Under the battery of a small toy aircraft there is a gap to fill. The battery is a soft lithium pouch that must neither rattle nor rest on hard plastic.
- Origin: the middle of the craft, on the ground; z up, mm.
- Pouch: x = −8.5 to 8.5, y = −11 to 14, underside at z = 2.45. A stiff protection strip continues it to y = 16 and should carry no load.
- Plastic floor below: flat, top at z = 0.95, wider and longer than the pouch.
- The pouch may be up to 0.5 thicker than nominal, and its place may vary by 0.5.
- The craft falls 1.5 m onto hard floors; the battery weighs 4.3 g.
- The part must stay in place on the floor while the battery is fitted.
- 100,000 a year.

The gap is 1.5 mm and has to stay filled as the pouch varies, so the part must be springy. I use self-adhesive foam 2 mm thick. It sits squeezed by a quarter, which holds the pouch without play and leaves travel for a thicker one or a hard landing.

The outline is a plain rectangle, 15 x 22.5, from y = −9.5 to 13. It stays 1 mm short of the protection strip and 1 mm or more inside the pouch's other edges, so a battery that sits 0.5 off its place still covers the whole pad and keeps its strip clear of it. The corners have 1 mm radii, which a bent steel rule can follow and which lift less easily than sharp ones. A steel-rule die cuts it from sheet in one stroke.

The part in CadQuery (millimetres):

```python
"""Foam pad, not yet squeezed. x and y are the craft's; z = 0 is the pad's underside, which lies on the floor 0.95 above the ground."""

import cadquery as cq

FOAM_PAD_T = 2
PAD_R = 1
PAD_HALF = 7.5
PAD_FRONT = -9.5
PAD_REAR = 13

result = (
    cq.Workplane("XY")
    .center(0, (PAD_FRONT + PAD_REAR) / 2)
    .rect(2 * PAD_HALF, PAD_REAR - PAD_FRONT)
    .extrude(FOAM_PAD_T)
    .edges("|Z")
    .fillet(PAD_R)
)
```
